A robot's water monitor has a 76 mm stainless pipe on three upright stand plates, each 62 mm wide and 6.35 mm thick, and the jet pushes the pipe lengthwise with 3.6 kN, 218 mm above the base plate. Each stand gets two of these braces, one welded against either edge of its plate and to the stainless base, which makes 360 a year. From the plate's middle, 100 mm are free along the base on the braced side and 45 mm on the other before screw heads get in the way, and the pipe's underside comes down to 195 mm at the plate's edges; everything stands in spray and dirty water.

The stand plate is thin in the very direction of the push. Alone it would see 1,200 N × 218 mm / 417 mm³ = 630 MPa, far beyond what stainless steel takes. The braces put metal on edge along the pipe instead.

I cut them from 4.76 mm 304, so that they weld to their neighbours without rusting at the seam. Each carries 600 N. The shape follows the bending moment: 83 mm wide at the foot and 18 mm at the top. The highest stress is at the narrow top, 600 × 26 / 257 = 61 MPa.

The height is 191.7 mm, about 4 mm short of the pipe. The straight back edge stands 8 mm behind the plate's middle, so the weld can run down both faces of the plate. The toe ends in an 8 mm upright edge, because a sharp point would burn away in welding.

The part in build123d (millimetres):

```python
"""Stand gusset."""

from math import asin, degrees, radians, tan
from build123d import *

T5 = 4.76
T6 = 6.35
ARM_2_TOP = 44
PIPE_Y = 268
SADDLE = 26


def outline(*nodes):
    """A face through corners (x, y), rounded corners (x, y, r) and eyes; counter-clockwise if it has eyes."""
    nodes = [(*node, 0, 0)[:4] for node in nodes]
    runs, edges = [], []
    for a, b in zip(nodes, nodes[1:] + nodes[:1]):
        chord = Vector(b[:2]) - Vector(a[:2])
        way = chord.normalized().rotate(Axis.Z, degrees(asin((a[3] - b[3]) / chord.length)))
        out = Vector(way.Y, -way.X)
        runs.append([Vector(a[:2]) + out * a[3], Vector(b[:2]) + out * b[3], way])
    for node, before, after in zip(nodes, runs[-1:] + runs, runs):
        setback = node[2] * tan(radians(before[2].get_angle(after[2])) / 2)
        before[1], after[0] = before[1] - before[2] * setback, after[0] + after[2] * setback
    for node, before, after in zip(nodes, runs[-1:] + runs, runs):
        if node[2] or node[3]:
            edges.append(Edge.make_tangent_arc(before[1], before[2], after[0]))
        edges.append(Edge.make_line(after[0], after[1]))
    face = Face(Wire(edges))
    return face if face.normal_at().Z > 0 else -face


STAND_H = PIPE_Y - ARM_2_TOP - T6

with BuildPart() as part:
    extrude(outline((-8, 0), (75, 0), (75, 8), (10, STAND_H - SADDLE), (-8, STAND_H - SADDLE)), T5)

result = part.part
```
